Design a two-blade propeller for a camera quadcopter. It turns anticlockwise, seen from above. In hover it lifts 1.33 N at about 6,100 rpm, and at full power 3.5 N at about 9,900 rpm. The motor gives 0.045 N m at peak. Flight time depends on its efficiency.

Heights are from the motor's top face.
- Driver: a 7.5 mm round boss, 1.5 mm high, with two flats 5.6 mm apart.
- Stud: 5 mm, with its thread from 6.3 to 12.1 mm.
- Nut: 11.4 mm across, with 5 mm of thread. An O-ring of 6 mm bore and 1.5 mm cord goes under it to stop it from turning back.
- Next rotor: its axis is 198 mm away, with a mirrored propeller of the same size at the same height, on a driver and stud of the same size.
- Aircraft roof: 3.3 mm below the datum, reaching in to 80 mm from the axis.

Users change it by hand outdoors, between 0 and 40 °C. Yearly need: 100,000.

A large disc takes the least hover power, so the blades sweep 182 mm and leave 16 mm to the next disc. Glass-filled nylon keeps thin blades stiff, and moulding suits their twist.

The chord is widest at 22.4 mm, 30 mm out, and falls to 12.2 mm at 82 mm. The blade's slope eases from 0.345 near the hub to 0.145 at the tip. At full power, half the lift acting at about 65 mm bends the blade at the hub by 1.75 × 59 = 103 N mm. The blade there is about 8 mm wide and 2.5 mm thick, which gives about 21 MPa, low for this material. The trailing edge is 0.5 mm.

The hub is 6.7 mm high, so the nut starts just above the beginning of the thread. Its socket has flats 5.7 mm apart, which take the torque. A recess 1.15 mm deep squeezes the O-ring by 23%. The mould feeds through the bore, so the hub has no weld line.

The mirrored propeller fits the same driver. On the wrong motor this one pushes down instead of up, and the aircraft flips at take-off. So each blade has a letter A on its upper face, 20 mm out, 4 mm high and raised by 0.3 mm, clear of the nut; one on each blade keeps the balance. The driver still takes the wrong propeller, so the letters warn but don't prevent it.

They need their counterparts. The mirrored propeller's designer is asked for a B of the same size in the same place, put on after the mirroring, because a mirrored A still reads as an A. The arms' designer is asked for a letter on top of each arm, also 4 mm high and raised by 0.3 mm: A where the motor turns anticlockwise, seen from above, and B where it turns clockwise.

The part in FreeCAD (millimetres):

```python
"""Propeller A."""

import math
import FreeCAD as App
import Part
from FreeCAD import Vector

RIB_DRAFT = 0.6
DRIVER_D, DRIVER_FLATS, DRIVER_HIGH = 7.5, 5.6, 1.5  # two flats drive the propeller
STUD_D = 5
HUB_D, HUB_HIGH, HUB_PARTING = 11.4, 6.7, 4.2
NUT_D = 11.4
LOCK_RING, LOCK_SEAT = (6, 1.5), 1.15  # an O-ring in the hub, squeezed 23%, keeps the nut from turning back
CAMBER = 0.035
BLADE_WEB, BLADE_EDGE, BLADE_RUNS = 1, 0.5, (0.5, 0.9)  # the web rounds off to the nose and tapers to the trailing edge over these runs
BLADE_STATIONS = (0, 0.01, 0.04, 0.1, 0.2, 0.35, 0.52, 0.68, 0.8, 0.89, 0.95, 1)  # shares of the chord
BLADE = [(3, 3.4, 5.6, 0.36, 6, 2.6), (10, 4.3, 6.6, 0.345, 11.2, 2.3), (17, 5.1, 7.3, 0.33, 16.6, 2), (24, 5.4, 7.6, 0.31, 21.2, 1.8), (30, 5.2, 7.8, 0.295, 22.4, 1.7),
         (37, 4.5, 7.8, 0.28, 21.7, 1.6), (45, 3.3, 7.8, 0.267, 20.3, 1.5), (54, 1.6, 7.7, 0.25, 18.4, 1.4), (66, -0.7, 7.3, 0.22, 15.8, 1.3), (76, -2.7, 7, 0.19, 13.6, 1.2),
         (82, -4, 6.7, 0.17, 12.2, 1.2), (86, -5.4, 6.4, 0.16, 10.7, 1.15), (88.4, -7.6, 6, 0.15, 8.3, 1.1), (89.8, -10.6, 5.4, 0.145, 5, 1.05)]
LETTER_XY, LETTER_HIGH = (20, -3), 0.3  # raised on each blade, as the mirrored propeller fits the same driver
LETTER = [[(-2, -2.2), (2, -0.4), (2, 0.4), (-2, 2.2), (-2, 1.4), (1.1, 0), (-2, -1.4)], [(-1.1, -1.2), (-0.4, -1.2), (-0.4, 1.2), (-1.1, 1.2)]]  # an A with its foot toward the hub: legs and bar


def lean(high, draft):
    return abs(high) * math.tan(math.radians(draft))


def post(x, y, root, tip, d, draft=RIB_DRAFT):
    """A drafted boss or core pin along z, d across at its tip."""
    wide = d / 2 + lean(tip - root, draft)
    low, top = (wide, d / 2) if root < tip else (d / 2, wide)
    return Part.makeCone(low, top, abs(tip - root), Vector(x, y, min(root, tip)))


def figure(points):
    """A polygon on the XY plane."""
    corners = [Vector(x, y, 0) for x, y in points]
    return Part.Face(Part.makePolygon(corners + corners[:1]))


def half_turn(shape):
    return shape.rotated(Vector(0, 0, 0), Vector(0, 0, 1), 180)


def blade_point(row, k, lift=0):
    """A point at the share k of a row's chord: lift is 1 on the blade's back, -1 on its face, 0 on the camber line. The nose is round."""
    radius, lead, high, slope, chord, thick = row
    within = min(max(k, 0), 1)
    nose, tail = (math.exp(-share * chord / run) for share, run in zip((within, 1 - within), BLADE_RUNS))
    depth = (BLADE_WEB - (BLADE_WEB - BLADE_EDGE) * tail) * math.sqrt(1 - nose) + (thick - BLADE_WEB) * 2.6 * math.sqrt(within) * (1 - within)
    return Vector(radius, lead - chord * k, high - slope * chord * k + CAMBER * chord * 4 * within * (1 - within) + lift * depth / 2)


def make_propeller_a():
    """Turns anticlockwise, seen from above."""
    stations = [(k, -1) for k in BLADE_STATIONS[:0:-1]] + [(k, 1) for k in BLADE_STATIONS]
    sections = []
    for row in BLADE:
        points = [blade_point(row, k, lift) for k, lift in stations]
        curve = Part.BSplineCurve()
        curve.interpolate(Points=points, Parameters=[float(i) for i in range(len(points))])
        sections.append(Part.Wire([curve.toShape(), Part.LineSegment(points[-1], points[0]).toShape()]))
    blade = Part.makeLoft(sections, True, False, False, 8)

    # its top follows the blade's upper face
    legs, bar = [figure(stroke).extrude(Vector(0, 0, 2 * HUB_HIGH)) for stroke in LETTER]
    letter = legs.fuse(bar).removeSplitter().translated(Vector(*LETTER_XY, 0))
    letter = letter.common(blade.translated(Vector(0, 0, LETTER_HIGH)))

    propeller = Part.makeCone(HUB_D / 2 - 0.08, HUB_D / 2, HUB_PARTING)
    propeller = propeller.fuse(Part.makeCone(HUB_D / 2, HUB_D / 2 - 0.05, HUB_HIGH - HUB_PARTING, Vector(0, 0, HUB_PARTING)))
    propeller = propeller.fuse([blade, half_turn(blade)]).removeSplitter()
    propeller = propeller.fuse([letter, half_turn(letter)]).removeSplitter()
    propeller = propeller.cut(post(0, 0, HUB_HIGH + 1, DRIVER_HIGH, STUD_D + 0.05))
    propeller = propeller.cut(post(0, 0, 2 * HUB_HIGH, HUB_HIGH, NUT_D + 0.8))
    propeller = propeller.cut(post(0, 0, HUB_HIGH + 1, HUB_HIGH - LOCK_SEAT, LOCK_RING[0] + 2 * LOCK_RING[1]))

    r, y = DRIVER_D / 2 + 0.1, (DRIVER_FLATS + 0.1) / 2
    x = math.sqrt(r ** 2 - y ** 2)
    driver = Part.Wire([
        Part.LineSegment(Vector(-x, -y, 0), Vector(x, -y, 0)).toShape(),
        Part.Arc(Vector(x, -y, 0), Vector(r, 0, 0), Vector(x, y, 0)).toShape(),
        Part.LineSegment(Vector(x, y, 0), Vector(-x, y, 0)).toShape(),
        Part.Arc(Vector(-x, y, 0), Vector(-r, 0, 0), Vector(-x, -y, 0)).toShape(),
    ])
    propeller = propeller.cut(Part.Face(driver).extrude(Vector(0, 0, DRIVER_HIGH + 0.2)))
    return propeller.removeSplitter()


result = make_propeller_a()
Part.show(result)
```
